A toothed belt, 50 mm wide, lies with its teeth in a grooved base 64 mm long and 78 mm wide, and its back stands 2.2 mm above that base. This piece closes over the belt and keeps the teeth from climbing out at pulls up to 6.7 kN. Four M6 screws pass through both, 36 mm apart along the belt and 63 mm across it, and base and cap shift together by up to 8 mm when the belt is tensioned. Each robot has two, which makes 80 a year.

Pressing on the belt alone would leave its squeeze to whoever tightens the screws. The cap therefore has a channel 2 mm deep for a back 2.2 mm thick. When the metal seats on both sides, the belt is pressed by 0.2 mm, about a tenth, every time.

The channel is 50.5 mm wide, 0.5 mm more than the belt. It leaves a land 13.75 mm wide along each side, and the screws pass through these lands, so they don't bend the cap over the belt.

The outline is 64 x 78 mm like the base, with four slots 6.6 mm wide and 8 mm of travel, so that both move as one. At 8 mm thick, 6 mm remain over the belt. It is milled from 6061-T6, outline and slots from one face and the channel from the other.

The part in CadQuery (millimetres):

```python
"""Vertical clamp cap."""

import cadquery as cq

STAGE_D = 75
STAGE_LAND = 12
STAGE_LAND_Y = (STAGE_D - STAGE_LAND) / 2
TAKE_UP = 8  # of each slot that tensions a belt
CLAMP_CAP_T = 8
CAP_CHANNEL = (0.5, 2)
THREADS = {3: (0.5, 5.5, 2.5, 3.4, 6.5), 4: (0.7, 7, 3, 4.5, 8), 5: (0.8, 8.5, 4, 5.5, 10), 6: (1, 10, 5, 6.6, 11), 8: (1.25, 13, 6, 9, 15),
           10: (1.5, 16, 8, 11, 18), 12: (1.75, 18, 10, 13.5, 20), 16: (2, 24, 14, 17.5, 26), 20: (2.5, 30, 17, 22, 33)}

NARROW_CLAMP = (64, 78, 6, 36, 2 * STAGE_LAND_Y)  # length, width, screw, pitch of the screws along and across
belt_w = 50


def clamp_outline(clamp):
    length, width, d, along, across = clamp
    clearance = THREADS[d][3]
    return (
        cq.Workplane("XY")
        .rect(length, width)
        .rarray(along, across, 2, 2)
        .slot2D(TAKE_UP + clearance, clearance)
    )


def belt_channel(length, belt_w):
    """Squeezes the belt's back by a tenth as the metal on both sides of it seats."""
    return cq.Workplane("XY").box(length, belt_w + CAP_CHANNEL[0], CAP_CHANNEL[1], centered=(True, True, False))


cap = clamp_outline(NARROW_CLAMP).extrude(CLAMP_CAP_T).cut(belt_channel(NARROW_CLAMP[0], belt_w))

result = cap
```
